This pinion takes the drive from a small robot's motor, which turns at 9,600 rpm and stalls at 7.1 mN m, to a crown gear at right angles that must turn four times slower. The motor's steel shaft is 2 mm thick with a 2.06 mm knurl; measured back from its tip, the crown's 32 teeth (module 0.5, 20°) mesh between 1.9 and 3.0 mm, with their tips 1.65 mm and their roots 2.75 mm from the shaft's axis. Another gear turns 1.5 mm in front of the tip and the motor's nose begins 6.4 mm behind it; the mesh is greased, and 40,000 pinions are needed a year.

Four to one against 32 teeth means 8 teeth. So few would be undercut, so the profile is shifted by 0.4 of the module, which thickens their roots. The root radius of 1.55 mm and tip radius of 2.6 leave 0.1 and 0.15 mm to the crown.

At stall a tooth sees about 7.1 / 2 = 3.6 N, which acetal bears easily, and acetal runs quietly against a greased plastic or metal gear. Injection moulding forms teeth this small without cutting.

Only 0.56 mm of wall is left between bore and root, so a heavy press fit could split it. The bore is 1.98 mm, a light press on the plain shaft, and the knurl bites to carry the torque. It is 4.5 mm deep and blind: the 0.8 mm end stops on the shaft's tip, which sets the position without a gauge and stays 0.7 mm clear of the gear in front.

The model, in build123d:

```python
"""Motor pinion. A light press on the knurl, which its thin wall bears; its closed end stops on the shaft's tip.
z runs along the shaft from the pinion's open end, so the shaft's tip lies at z = 4.5."""

from math import acos, cos, pi, radians, sin, tan
from build123d import *

UP = (Align.CENTER, Align.CENTER, Align.MIN)
LEAD_IN = 0.3
SIDES = (-1, 1)  # the two flanks of a tooth
CROWN_MODULE = 0.5
PRESSURE = radians(20)
BACKLASH = 0.1
MOTOR_TEETH = 8
PINION_SHIFT, ROOT_ROUND = 0.4, 0.3  # in modules
MOTOR_RADII = (1.55, 2.6)
MOTOR_PINION_SEAT, MOTOR_PINION_END = 4.5, 0.8
LIGHT = 0.02
SPINDLE_D = 2


def polar(radius, angle):
    return radius * cos(angle), radius * sin(angle)


def mouth(part):
    """The edges of the bore in a part's lowest face."""
    return part.faces().sort_by(Axis.Z)[0].inner_wires()[0].edges()


def involute(angle):
    return tan(angle) - angle


def half_tooth(module, teeth, shift, radius):
    """Half the angle that a tooth fills at this radius, without backlash."""
    base = module * teeth / 2 * cos(PRESSURE)
    return (pi / 2 + 2 * shift * tan(PRESSURE)) / teeth + involute(PRESSURE) - involute(acos(min(base / radius, 1)))


def gear_outline(module, teeth, shift, root, tip):
    """Involute teeth with round roots, one of them on +x."""
    base = module * teeth / 2 * cos(PRESSURE)
    thinning = BACKLASH / 2 / (module * teeth)
    flank = [(r, half_tooth(module, teeth, shift, r) - thinning) for r in (base, (base + tip) / 2, tip)]
    with BuildSketch() as tooth:
        with BuildLine():
            for s in SIDES:
                Line((0, 0), polar(base, s * flank[0][1]))
                ThreePointArc(*[polar(r, s * half) for r, half in flank])
            Line(*[polar(tip, s * flank[-1][1]) for s in SIDES])
        make_face()
    with BuildSketch() as outline:
        Circle(root)
        with PolarLocations(0, teeth):
            add(tooth.sketch)
        fillet(outline.vertices().sort_by_distance((0, 0, 0))[:2 * teeth], ROOT_ROUND * module)
    return outline.sketch


with BuildPart() as pinion:
    extrude(gear_outline(CROWN_MODULE, MOTOR_TEETH, PINION_SHIFT, *MOTOR_RADII), amount=MOTOR_PINION_SEAT + MOTOR_PINION_END)
    Cylinder((SPINDLE_D - LIGHT) / 2, MOTOR_PINION_SEAT, align=UP, mode=Mode.SUBTRACT)
    chamfer(mouth(pinion.part), LEAD_IN / 2)

result = pinion.part
```
